Two small free wheels carry the rear of a self-propelled toy on smooth floors. All sizes are from the wheel's centre.

- The axis lies 6 mm above the floor.
- The wheel turns together with a 2 mm steel pin, 12 mm long, which runs in two lugs. The lugs' inner faces are 6.6 mm apart.
- Above it, the base plate has a slot 6.6 mm wide and 12 mm long; the plate's underside is 2.5 mm above the axis.
- Load: about 9 N when a child leans on the toy. Speed: 0.24 m/s, or 380 rpm.
- Dust and hair will get in; no oil is added in use.
- 200,000 a year.

The axis height fixes the diameter at 12 mm. The rest is a matter of holding the pin and staying clear of the lugs.

PP is cheap, light and tough, and nothing here needs a stiffer plastic. The hub is 4.6 mm across and 6.3 mm long, which leaves 0.15 mm to each lug. Only the hub can rub there, because the 6 mm rim is narrower. Its 1.94 mm bore presses on the 2 mm pin along almost the whole hub, with a lead-in at each end.

Solid, the wheel would shrink unevenly and run out of round. A 1.3 mm web therefore joins the hub to a rim of about the same thickness. The shape is the same on both sides, so the wheel can't be fitted the wrong way round, and the mould parts in its middle plane. The tread's edges are chamfered by 0.6 mm.

The part in build123d (millimetres):

```python
"""Support wheel."""

from build123d import *

TIGHT = 0.06  # press fits, on the diameter
SHAFT_D = 2
IDLER_D = 12
IDLER_W = 6
HUB_D = 4.4


def turned(points, axis=Axis.Z):
    """A solid of revolution through (radius, distance along the axis)."""
    plane = Plane(axis.position, z_dir=axis.direction)
    profile = Face(Wire.make_polygon([plane.from_local_coords((r, 0, h)) for r, h in points]))
    return Solid.revolve(profile, 360, axis)


def bore(z0, z1, d):
    """A shaft hole with a lead-in at each end."""
    return turned([(0, z0), (d / 2 + 0.25, z0), (d / 2, z0 + 0.3), (d / 2, z1 - 0.3), (d / 2 + 0.25, z1), (0, z1)])


rim, hub, w = IDLER_D / 2, HUB_D / 2 + 0.1, IDLER_W / 2
half = [(hub, w + 0.15), (hub + 0.05, 0.65), (rim - 1.35, 0.65), (rim - 1.3, w), (rim - 0.6, w), (rim, w - 0.6)]
with BuildPart() as wheel:
    add(turned([(0, w + 0.15), *half, *[(r, -z) for r, z in half[::-1]], (0, -w - 0.15)]))
    add(bore(-w - 0.15, w + 0.15, SHAFT_D - TIGHT), mode=Mode.SUBTRACT)

result = wheel.part
```
